- The wheel with which an angler sets a reel's drag in mid-fight, with the fingers of the cranking hand, often wet.
- It screws along the crank shaft: 12 mm thread, 0.75 mm pitch, with two flats 9 mm apart cut through it.
- Datum: underside of the crank arm. A plastic sleeve, which takes the thrust, lies 3.8 mm below it at light drag and sinks 1.1 mm further.
- A curved washer, 20 mm across and 0.25 mm thick, sits between wheel and arm. The wheel needs 0.8 mm of travel toward the arm.
- The arm has two opposite ends, 14 to 18 mm wide. Below one end a washer starts at 52 mm radius.
- Thrust up to 940 N. Friction 0.15 on thread and sleeve; no more than 80 N at the fingertips.
- Bright look, salt water. Yearly need: 5,000.

Turning the wheel under 940 N takes about 2 N m, half in the thread and half on the sleeve. At a radius of 31.5 mm that is about 65 N at the tips, so the wheel is 63 mm across.

It has five arms. The crank covers two opposite directions, and with an odd number at most one tip hides fully under it.

The space leaves 2.75 mm for the thickness; I use 2.66 mm. That gives 3.5 turns of thread, but the shaft's flats leave only 54 % of each turn. Counting half of that as solid, the thread shears at under 40 MPa, which brass carries.

So it is a flat blank of C260 brass, then drilled, tapped and chromed with the thread masked. The valleys between the arms are wide curves that stay 13.7 mm from the axis, so the curved washer has a full seat. The tips are rounded for the fingers, and not only in outline: with square edges on the faces, they could cut wet fingers at 65 N. So the whole outline has a 0.5 mm radius on both faces, put on ahead of the chrome. In the valleys the faces are still flat out to 13.2 mm from the axis, and the curved washer needs 10 mm.

CAD program (CadQuery, mm):

```python
"""Star. z = 0 is its underside, which lies on the sleeve, 3.8 mm below the crank arm's underside at light drag; +z points to the arm."""

from math import cos, radians, sin
import cadquery as cq

SHAFT_D = 12
STAR_T = 2.66
STAR_R = 31.5
STAR_HUB = 13
STAR_ROOT = 11
STAR_TIP = 6.4
STAR_EDGE = 0.5


def polar(r, angle, x=0, y=0):
    return x + r * cos(radians(angle)), y + r * sin(radians(angle))


valley = STAR_ROOT / 2 / sin(radians(36))
points = [corner for a in range(0, 360, 72) for corner in (
    polar(STAR_TIP / 2, a - 90, *polar(STAR_R, a)),
    polar(STAR_TIP / 2, a + 90, *polar(STAR_R, a)),
    polar(valley, a + 36))]

result = (
    cq.Workplane("XY")
    .polyline(points).close()
    .extrude(STAR_T)
    # tip corners
    .edges("|Z").filter(lambda e: e.Center().Length > STAR_R)
    .fillet(2.2)
    # valleys between the arms
    .edges("|Z").filter(lambda e: e.Center().Length < STAR_HUB)
    .fillet(STAR_HUB / 2 + 2)
    # outline of both faces, for wet fingers
    .faces("|Z").edges()
    .fillet(STAR_EDGE)
    .faces(">Z").workplane(origin=(0, 0, STAR_T))
    .hole(SHAFT_D)
)
```
